This is the shaft of an outer-rotor drone motor. The rotor's bell drives the propeller hub directly, so the shaft carries no drive torque; it centres both and holds them to the bearings.

Heights from the lower bearing's underside:
- two 6004 bearings (20 x 42 x 12 mm) at 0 to 12 and 27 to 39, with a loose spacer between them
- the bell's 4 mm top from 50 to 54, flat underneath to 54 mm diameter
- the propeller hub from 54 to 64

Bell and hub have 16 mm bores and four M5 clearance holes on a 40 mm circle, 55° either side of one centreline. The motor's seat closes the space at -8.

Thrust is 450 N, up or down. Fast pitching adds 60 N m of tilt. Speed is 2,700 rpm. Sixteen motors a craft, 640 shafts a year, and every gram flies.

Thrust acts both ways, so the inner rings must be clamped. They sit with their spacer between a 25 mm shoulder and a KM4 nut on an M20 x 1 thread at the lower end, which stops 1 mm short of the seat. The thread has no slot for a tab washer, so the nut is set with thread locker.

The tilt is the real load. At the upper bearing, a 20 mm journal with a 12 mm bore has 684 mm³, so 60 N m give 88 MPa. 42CrMo4 takes that easily, and its journals can be ground for a light press in the bearings. The corner between the upper journal and the shoulder has a 0.5 mm radius, since the tilt bends the shaft most just there and reverses at every turn: a crack could start in a sharp corner, and no wheel grinds one. The radius clears the 0.6 mm corner of the bearing's ring and keeps the peak near 190 MPa, which the steel, quenched and tempered, bears for good. The bore saves 58 g a shaft, nearly 1 kg a craft. It stops 6 mm below the top, which keeps water out.

Above the shoulder a flange, 50 mm across and 6 mm thick, has four M5 threads for bell and hub. The 16 mm pilot on top centres both. The shaft is turned, ground on the journals and blackened.

CAD program (FreeCAD, mm):

```python
"""Motor shaft. Hollow, and shut at the top. The lower end is threaded M20 x 1 for a KM4 nut; bell and hub are screwed to the flange.
z = 0 lies 70 mm below the lower bearing's underside"""

import math
import FreeCAD as App
import Part
from FreeCAD import Vector

PILOT_PLAY = 0.03
JOURNAL_PRESS = 0.01
BEARING_ID = 20
BEARING_W = 12
BEARINGS_Z = (70, 97)
HUB_TOP = BEARINGS_Z[1] + BEARING_W
SHAFT_BORE = (12, 128)
CAP_UNDER = 120
SHAFT_END, SHAFT_SHOULDER_D, FLANGE_D, FLANGE_FROM, PILOT_D, PILOT_TOP = 63, 25, 50, 114, 16, 134
SHAFT_RELIEF = (18.4, 69, 71)
SHOULDER_FILLET = 0.5  # clears the 0.6 corner of the bearing's inner ring
HUB_SCREW_R, HUB_SCREW_ANGLE = 20, 55


def four(x, y):
    return [(x, y), (-x, y), (-x, -y), (x, -y)]


def polar(r, degrees):
    return r * math.cos(math.radians(degrees)), r * math.sin(math.radians(degrees))


def half_section(points):
    """The outline (radius, z) of a turned piece."""
    corners = [Vector(r, 0, z) for r, z in points]
    return Part.Face(Part.makePolygon(corners + corners[:1]))


HUB_SCREWS = four(*polar(HUB_SCREW_R, HUB_SCREW_ANGLE))

crest, journal = BEARING_ID / 2, (BEARING_ID + JOURNAL_PRESS) / 2
pilot, (relief, relief_from, relief_to) = (PILOT_D - PILOT_PLAY) / 2, SHAFT_RELIEF
shaft = half_section([
    (0, SHAFT_END), (crest - 0.8, SHAFT_END), (crest, SHAFT_END + 0.8), (crest, relief_from), (relief / 2, relief_from),
    (relief / 2, relief_to), (journal, relief_to), (journal, HUB_TOP), (SHAFT_SHOULDER_D / 2, HUB_TOP), (SHAFT_SHOULDER_D / 2, FLANGE_FROM),
    (FLANGE_D / 2, FLANGE_FROM), (FLANGE_D / 2, CAP_UNDER), (pilot, CAP_UNDER), (pilot, PILOT_TOP - 1), (pilot - 1, PILOT_TOP), (0, PILOT_TOP)
]).revolve(Vector(0, 0, 0), Vector(0, 0, 1), 360)
journal_ends = [e for e in shaft.Edges if isinstance(e.Curve, Part.Circle) and abs(e.Curve.Radius - journal) < 0.001]
shaft = shaft.makeFillet(SHOULDER_FILLET, [e for e in journal_ends if abs(e.CenterOfMass.z - HUB_TOP) < 0.001])
bore = Part.makeCylinder(SHAFT_BORE[0] / 2, SHAFT_BORE[1])
screw_holes = [Part.makeCylinder(5 / 2, CAP_UNDER - FLANGE_FROM, Vector(x, y, FLANGE_FROM)) for x, y in HUB_SCREWS]

result = shaft.cut([bore] + screw_holes)
Part.show(result)
```
